A boat's thruster hangs on a tubular leg that can kick up aft when it strikes something. With the leg down and the propeller driving ahead, this part takes the push.

- Leg: 28.575 mm tube, upright, hinged 85 mm above this part's fixing axis. It arrives from aft and must be centred sideways; the hinge has 1.2 mm of play.
- Bracket: two flat cheeks, 53.975 mm apart inside. Each has one 9 mm hole for an M8 screw, on an axis 25 mm ahead of the leg's centreline; the screws reach 13.7 mm inward.
- Room: 22 mm below that axis, 60 above, and 77 ahead of the leg's centreline.
- Load: 125 N of thrust, 374 mm below the hinge, makes 550 N here.
- Salt spray and repeated knocks. 40 a year.

The leg must land in the same place every time, so the part is a block with a round groove of the tube's own diameter. The groove is 13.3 deep, nearly half the tube, and its flanks draw the leg to the middle through the hinge's play.

At 40 high the contact pressure is only 550 / (28.6 × 40) = 0.5 MPa, so knocks will not soon dent the tube. That height also ends 2 mm above the space limit below.

The block is sawn and milled from 6061-T6 and fills the 53.975 between the cheeks, so it braces them as well. One M8 thread in each side, 17 deep, takes the screws. With a single axis the block can turn to lie flat along the leg before it is tightened. Some 10.7 mm of metal lies between that axis and the groove.

CAD program (CadQuery, mm):

```python
"""Leg saddle."""

import math
import cadquery as cq


def tan(degrees):
    return math.tan(math.radians(degrees))


PITCH = {3: 0.5, 4: 0.7, 5: 0.8, 6: 1, 8: 1.25, 12: 1.5, 16: 1.5, 20: 1.5}  # M12 to M20: EN 60423 gland threads
LEG_D = 28.575
BLOCK = (25.4, 53.975, 108)
SADDLE_L = 38.1
SADDLE_H = 40
SADDLE_SCREW = 25
CLAMP_SLIT = 1


def tap_drill(size):
    return round(size - PITCH[size] + 0.001, 1)


def tap_blind(x, y, size, depth):
    """A tapped hole to cut, down the -Y of its place."""
    r = tap_drill(size) / 2
    drilled = depth + 2.5 * PITCH[size]
    return (
        cq.Workplane("XY", origin=(x, y, 0))
        .polyline([
            (0, 0),
            (size / 2, 0),
            (size / 2, -depth),
            (r, -depth),
            (r, -drilled),
            (0, -drilled - r / tan(59)),
        ])
        .close()
        .revolve(360, (0, 0), (0, 1))
    )


def clamp_half(length, width):
    leg = cq.Workplane("XY").circle(LEG_D / 2).extrude(SADDLE_H / 2, both=True)
    return (
        cq.Workplane("XY", origin=(CLAMP_SLIT, 0, 0))
        .box(length, width, SADDLE_H, centered=(False, True, True))
        .cut(leg)
    )


screw = tap_blind(SADDLE_SCREW, BLOCK[1] / 2, 8, 17)

result = clamp_half(SADDLE_L, BLOCK[1]).cut(screw).cut(screw.mirror("XZ"))
```
